This is the hard inner part of a small trolley wheel that is pulled over grass and paths. It turns on a steel axle of 11.1 mm. From the wheel's middle plane, a 15.9 mm spacer tube ends 19.4 mm inboard, and a 16 mm washer with an M8 nut behind it starts 8.4 mm outboard; the hub runs between them. Outside, it carries a soft tyre of 86 mm inner and 140 mm outer diameter, 38 mm wide, which must neither creep sideways nor come off. The wheel bears 135 N standing, and some three times that over a kerb. 40,000 a year are needed, without grease or bearings.

Polypropylene runs on plain steel without grease and doesn't mind water, so one injection moulding serves as rim, spokes and bearing. The bore widens from the wheel's middle plane to both ends for draft, so a new wheel bears only on a narrow band there, at a higher pressure. Once that band has worn by about 0.08 mm, half the bore's length bears, and the pressure is 135 / (11.1 x 13.5) = 0.9 MPa.

The boss is 27 mm long, which leaves 0.8 mm of end float between spacer and washer. Its outer end lies inside a 24 mm well that shields most of the nut.

Six spokes, 7.5 mm wide, join the boss to the rim. Solid, they would sink and warp, so each is hollowed from the inner side to walls of about 2.2 mm and a 2.4 mm outer face.

The rim is about 3 mm thick at its middle. A ridge 2.5 mm high runs round it and keys into the tyre, so that the tyre can't slide off sideways. The mould parts in the wheel's middle plane, and the faces taper away from there for draft.

The part in FreeCAD (millimetres):

```python
"""Wheel hub."""

import math

import FreeCAD as App
import Part
from FreeCAD import Vector

WHEEL_W = 38
RIM_D = 86
SPOKES = 6
SPOKE_W = 7.5
SPOKE_HALF = 16
AXLE_D = 11.112
BOSS_OUT = 8
RIM_KEY = 2.5
TAPER = 0.6

ORIGIN, X_AXIS, Z_AXIS = Vector(0, 0, 0), Vector(1, 0, 0), Vector(0, 0, 1)


def tapered_bar(x, length, width, height):
    """Bar centred on x, standing on z = 0 and narrowing upwards on all four sides."""
    inset = height * math.tan(math.radians(TAPER))
    x0, x1, w = x - length / 2, x + length / 2, width / 2
    bar = Part.makeWedge(
        x0, 0, -w, -w + inset, x0 + inset,
        x1, height, w, w - inset, x1 - inset,
    )
    return bar.rotated(ORIGIN, X_AXIS, 90)


def spoke_hollow():  # open to the wheel's inner side
    hollow = tapered_bar(RIM_D / 4 + 6, RIM_D / 2 - 18, SPOKE_W - 4.4, 2 * SPOKE_HALF - 2.4)
    return hollow.translated(Vector(0, 0, -SPOKE_HALF))


def revolved(points):
    """Solid of revolution about Z from (radius, z) points."""
    outline = [Vector(x, 0, z) for x, z in points]
    profile = Part.Face(Part.makePolygon(outline + outline[:1]))
    return profile.revolve(ORIGIN, Z_AXIS, 360)


r, half, bore = RIM_D / 2, WHEEL_W / 2, AXLE_D / 2 + 0.1
spoke_half = tapered_bar(r / 2 + 5.5, r - 14, SPOKE_W, SPOKE_HALF)
spoke = spoke_half.fuse(spoke_half.rotated(ORIGIN, X_AXIS, 180)).cut(spoke_hollow())
spokes = [spoke.rotated(ORIGIN, Z_AXIS, i * 360 / SPOKES) for i in range(SPOKES)]

side = [(r + RIM_KEY, 1.2), (r, 1.5), (r - 0.4, half), (r - 0.6, half + 1), (r - 2.4, half + 1)]
# rim, keyed into the tyre
rim = revolved([*side, (r - 3, 0), *[(x, -z) for x, z in reversed(side)]])
# boss and nut well
boss = revolved([
    (bore + 0.2, -half), (8, -half), (8.4, -1.5), (11.8, -1.5), (12.2, 3 - half), (14.4, 3 - half), (14.8, 0), (14.4, half - 2),
    (12.2, half - 2), (11.8, 1.5), (8.4, 1.5), (8.2, BOSS_OUT), (bore + 0.1, BOSS_OUT), (bore, 0),
])

result = rim.multiFuse([boss, *spokes]).removeSplitter()
Part.show(result)
```
